- A fitter removes this cover to connect a site cable to a generator's 400 V load terminals. It must need a tool to open.
- It closes the front of a sheet-metal hood. Depths are from the front edge of the hood's roof, heights from the underside of its floor.
- Opening: 136 mm between the side walls; the roof's underside is at 208 mm.
- The floor is 2 mm thick and ends 12 mm behind the roof's edge.
- Each side wall has two 5.5 mm holes, 24 mm deep in, at heights 30 and 180 mm.
- Wind-blown rain runs down the front and must not reach the terminals.
- It carries no load but its own weight, shaken at 25 and 50 Hz.
- Quantity: 300 a year.

Rain and live terminals decide the shape. The lid stands 10 mm back under the roof, so water from the roof's edge falls in front of it. Its face runs 3 mm below the floor's underside and passes 0.5 mm in front of the floor's edge. Water therefore drips off outside instead of creeping in along the floor.

It is laser cut and folded from 1.5 mm DC01, then powder-coated. Three flanges, each 22 mm deep, stiffen the face. The two side flanges lie against the hood's walls, and the top one lies 0.5 mm under its roof, which leaves only a slit 22 mm deep where water would enter first.

The lid is 135 mm wide, 1 mm less than the opening. At the full 136 mm, with its top flange touching the roof, it would be too tight to go in. Powder coat of about 0.08 mm on each of the four faces that meet at the sides needs 0.3 mm, and there would be none. As it is, the coat leaves 0.7 mm at the sides and 0.3 mm under the roof for folding error. The screws then draw the side flanges to the walls.

Each side flange has two 3.8 mm holes for 4.8 mm tapping screws, put in through the walls from outside. Four screws mean that nobody bares the terminals without a tool. They also leave the front plain, with no screw hole for rain to find. The folds, though, leave each corner open. At the top these holes are 3.5 mm square, and wind could blow rain in through them, so both are welded shut and ground round like the bends before coating. The rounding leaves a gap of under 2 mm in each corner of the hood, 10 mm back under the roof. The lower two open just above the floor, well below the terminals, and may stay.

CAD program (FreeCAD, mm):

```python
"""Cable lid, drawn where it sits on the generator: y points out of the front, z up.

The front edge of the hood's roof is at y = 324, the underside of its floor at z = 666.
"""

from math import sqrt
import FreeCAD as App
import Part
from FreeCAD import Vector

SIDES = (-1, 1)
SHEET = 1.5
BOX_Y = 220
CABLE_HOOD_X, CABLE_HOOD_Y, CABLE_HOOD_Z, HOOD_T = (430, 570), BOX_Y + 104, (666, 876), 2  # the hood's outside limits and its sheet thickness
CABLE_LID_Y = CABLE_HOOD_Y - 10
CABLE_LID_SCREWS = [(CABLE_LID_Y - 14, z) for z in (CABLE_HOOD_Z[0] + 30, CABLE_HOOD_Z[1] - 30)]
INSIDE, OUTSIDE = SHEET, 2 * SHEET  # bend radii
PLAY = 0.5  # to the hood's walls and roof, for powder coat and folding error
NOTCH = 3.5  # the square that the folds leave open at each top corner


def outline(*corners):
    """A face through right-angled corners (point, radius)."""
    count, bends = len(corners), []
    for k, (p, r) in enumerate(corners):
        a = (corners[k - 1][0] - p).normalize()
        b = (corners[(k + 1) % count][0] - p).normalize()
        bends.append((p + a * r, p + (a + b) * (r * (1 - 1 / sqrt(2))), p + b * r))
    edges = []
    for k, (start, middle, end) in enumerate(bends):
        if corners[k][1]:
            edges.append(Part.Arc(start, middle, end).toShape())
        edges.append(Part.LineSegment(end, bends[(k + 1) % count][0]).toShape())
    return Part.Face(Part.Wire(edges))


(x0, x1), (z0, z1), y = [x - s * (HOOD_T + PLAY) for x, s in zip(CABLE_HOOD_X, SIDES)], CABLE_HOOD_Z, CABLE_LID_Y

# front with its two side flanges
bottom, top = z0 + 4.5, z1 - HOOD_T - PLAY - NOTCH
channel = outline(
    (Vector(x1, y - 22, bottom), 0),
    (Vector(x1, y, bottom), OUTSIDE),
    (Vector(x0, y, bottom), OUTSIDE),
    (Vector(x0, y - 22, bottom), 0),
    (Vector(x0 + SHEET, y - 22, bottom), 0),
    (Vector(x0 + SHEET, y - SHEET, bottom), INSIDE),
    (Vector(x1 - SHEET, y - SHEET, bottom), INSIDE),
    (Vector(x1 - SHEET, y - 22, bottom), 0),
).extrude(Vector(0, 0, top - bottom))

# front with its top flange
left, right, end = x0 + NOTCH, x1 - NOTCH, z1 - HOOD_T - PLAY
angle = outline(
    (Vector(left, y, z0 - 3), 0),
    (Vector(left, y, end), OUTSIDE),
    (Vector(left, y - 22, end), 0),
    (Vector(left, y - 22, end - SHEET), 0),
    (Vector(left, y - SHEET, end - SHEET), INSIDE),
    (Vector(left, y - SHEET, z0 - 3), 0),
).extrude(Vector(right - left, 0, 0))

# welds that close the top corners, ground round like the bends
part = channel.fuse(angle)
for x, start in ((x0, x0), (x1, right)):
    tip = Vector(x, y, end)
    weld = Part.makeBox(NOTCH, NOTCH, NOTCH, Vector(start, y - NOTCH, top))
    rounded = [e for e in weld.Edges if any((v.Point - tip).Length < 1e-6 for v in e.Vertexes)]
    part = part.fuse(weld.makeFillet(OUTSIDE, rounded))

part = part.removeSplitter()
for hole_y, hole_z in CABLE_LID_SCREWS:
    part = part.cut(Part.makeCylinder(3.8 / 2, x1 - x0, Vector(x0, hole_y, hole_z), Vector(1, 0, 0)))

result = part
Part.show(result)
```
